A wind turbine's foot is an upright steel tube, 60.3 mm across with a 5 mm wall, welded to a flat base plate. Please design the gusset that braces it; three stand around the tube, 120° apart.

Take heights from the plate's top and radii from the tube's axis. The plate reaches radius 110 in line with each gusset, and a flange caps the tube at 378 mm. The weld between tube and plate fills the corner with 4 mm legs. Two M12 studs on a 90 mm radius stand 15° to either side of each gusset, and their nuts are tightened with a socket 26 mm across.

The worst gust puts 500 N on the rotor, 1,564 mm up, which makes 782 N m at the plate. The foot stands in rain at -20 to +40 °C. At three a turbine, we need 4,500 a year.

Alone, the tube would carry 782 N m / 11,100 mm³ = 70 MPa right at its weld to the plate. The gussets are there to relieve that weld.

Each is a flat 5 mm profile, so laser cutting makes it whole. S235 suits the welding, and the powder coat goes on with the finished foot.

It is 58 mm wide at the bottom and so reaches radius 88, just past the studs, which lie 87 mm out along its line. The plate is therefore held right between each pair. Three gussets add about 1.57 million mm⁴ to the tube's 0.33 million. The gust then gives 782 N m x 88 mm / 1.9 million = 36 MPa at their outer ends and 12 MPa in the tube.

Over its 196 mm height the gusset narrows to 3 mm, so the load passes back into the tube gradually. An 8 mm corner cut clears the tube's weld by almost 3 mm. Beside the 5 mm plate, the stud's socket keeps 8 mm of room before welding.

CAD program (build123d, mm):

```python
"""Gusset. x = 0 is the tube's outside, 30.15 mm from its axis, and z = 0 is the plate's top."""

from itertools import pairwise
from build123d import *

GUSSET_W, GUSSET_L, GUSSET_T, GUSSET_TOE = 58, 196, 5, 3
GUSSET_SNIPE = 8


def outline(corners, plane=Plane.XY):
    """A polygon through corners (u, v) or (u, v, radius)."""
    with BuildSketch(plane) as sketch:
        points = [corner[:2] for corner in corners]
        clockwise = sum((b[0] - a[0]) * (b[1] + a[1]) for a, b in pairwise(points + points[:1])) > 0
        Polygon(*(points[::-1] if clockwise else points), align=None)
        for u, v, *radius in corners:
            if any(radius):
                fillet(sketch.vertices().sort_by_distance((u, v, 0))[0], radius[0])
    return sketch.sketch


with BuildPart() as gusset:
    # The snipe clears the tube's weld
    corners = [(GUSSET_SNIPE, 0), (GUSSET_W, 0), (GUSSET_TOE, GUSSET_L), (0, GUSSET_L), (0, GUSSET_SNIPE)]
    extrude(outline(corners, Plane.XZ), GUSSET_T / 2, both=True)

result = gusset.part
```
